A piezo stack inside a hollow stem opens a gas valve by pushing this part, and with it the stem, upward. Turning the part sets the voltage at which flow starts. Heights are from the stem's upper end.

- Stem: M14 x 0.5 outside thread, 13 mm long. A locknut on it jams against this part from below.
- Stack: it pushes through a washer 11.6 mm across and 2 thick, whose upper face is at 15.1. Force up to 800 N.
- The stack's two leads leave upward on the axis, through a bush made for a 6 mm hole.
- From 20 to 50 °C the steel under the stack lifts it by about 0.01 mm. This part should grow by about as much, so that the valve stays shut.
- A circuit board 6.2 mm behind the axis has a slot 16 wide that ends at 18. The part must turn freely in it.
- Dry side. 3,000 a year.

This is a cap nut whose length is chosen for heat. From its mouth to the underside of its roof it measures 21 mm, and in stainless steel that grows 21 x 17 x 10⁻⁶ x 30 K = 0.011 mm, close to the lift it has to match. A short nut would leave the valve's closing load drifting as it warms.

It is turned from 16 mm hexagon bar in 303, so the spanner flats come with the stock. The height is 23 mm with a 2 mm roof, and the top stays below the slot's end. The corners are 18.5 across, but 6.2 mm behind the axis they sweep a width of only 13.7, so the nut turns inside the 16 mm slot.

The thread fills the first 5.5 mm, followed by a 1.5 mm relief for the threading tool. That is the thinnest section, 63 mm²: 800 / 63 = 13 MPa. Above it a bore of 11.8 keeps the washer central. The roof has the 6 mm hole for the bush.

CAD program (build123d, mm):

```python
"""Adjusting nut. z is up from its mouth, which sits 5.9 below the stem's upper end."""

from build123d import *

STEM_D = 14
STEM_BORE = 11.8
LEAD_HOLE = 6
NUT_AF = 16
NUT_ROOF = 2
NUT_MOUTH = 7
NUT_RELIEF = 1.5
NUT_RELIEF_D = 14.2
NUT_H = 23  # its barrel grows with heat as much as the steel under the stack does, so the seat keeps its load
DOWN = (Align.CENTER, Align.CENTER, Align.MAX)


def revolved(*section):
    """A solid of revolution about z, from (radius, z) points."""
    with BuildPart() as solid:
        with BuildSketch(Plane.XZ):
            Polygon(*section, align=None)
        revolve(axis=Axis.Z)
    return solid.part


def hexagon(flats, height):
    """A hexagon with its corners turned off at both ends."""
    r = flats / 2
    with BuildPart() as solid:
        with BuildSketch():
            RegularPolygon(r, 6, major_radius=False)
        extrude(amount=height)
        add(revolved((0, 0), (r - 0.2, 0), (r + 1.3, 0.8), (r + 1.3, height - 0.8), (r - 0.2, height), (0, height)), mode=Mode.INTERSECT)
    return solid.part


with BuildPart() as nut:
    add(hexagon(NUT_AF, NUT_H))
    Hole(LEAD_HOLE / 2)
    Hole(STEM_BORE / 2, NUT_H - NUT_ROOF)
    Hole(STEM_D / 2, NUT_MOUTH)
    with Locations((0, 0, NUT_MOUTH)):
        Cylinder(NUT_RELIEF_D / 2, NUT_RELIEF, align=DOWN, mode=Mode.SUBTRACT)

result = nut.part
```
